A tube cage protects a low orchard mower from branches. Its four corner posts stand outboard of the frame. This part joins one post to the frame.

Positions are from the machine's centre line (x) and the frame's top face (z = 0).

- The post is a square steel tube, 38.1 mm with a 2 mm wall, centred at x = 566. It rises from this part.
- The frame's top face supports the part from x = 370 to x = 498.8. The seat is 40 mm deep fore and aft.
- A plate that is bolted to the frame is welded under the part, from x = 378 to x = 486.
- An electrics box has its wall at x = 368. Any open tube end gets a plastic plug with a 3 mm head.
- Load: 500 N down through the post.
- Rain must not stand in the joint.
- 800 a year.

The part is a short arm from the frame out to the post. The same 38.1 × 2 mm square tube as the post is the simple choice: it fits the 40 mm seat, and the two can meet in a mitre.

The arm overhangs the frame by 566 − 498.8 = 67 mm. At 500 N the stress is 500 × 67 / 3,180 mm³ = 11 MPa, so the tube is chosen for the joint and not for strength.

It is sawn from S235, square at one end and at 45 degrees at the other. The mitre lets the post's walls meet the foot's walls all round, which closes the corner against rain.

The length is 213 mm along the underside, from x = 372 to the post's outer face at x = 585. With its 3 mm plug the inboard end stops at x = 369, 1 mm short of the box.

The model, in build123d:

```python
"""Cage foot. Along x from its open inboard end, which stands at x = 372 on the machine. Origin on the tube's axis, 19.05 mm above the frame's top face."""

from build123d import *

CAGE_X, CAGE_TUBE, CAGE_WALL = 585, 38.1, 2
FOOT_X = 372


def square_tube(size, wall):
    with BuildSketch() as section:
        RectangleRounded(size, size, wall + 1)
        RectangleRounded(size - 2 * wall, size - 2 * wall, 1, mode=Mode.SUBTRACT)
    return section.sketch


length = CAGE_X - FOOT_X
with BuildPart() as foot:
    extrude(Plane.YZ * square_tube(CAGE_TUBE, CAGE_WALL), length + 1)
    split(bisect_by=Plane((length - CAGE_TUBE / 2, 0, 0), z_dir=(-1, 0, -1)))

result = foot.part
```
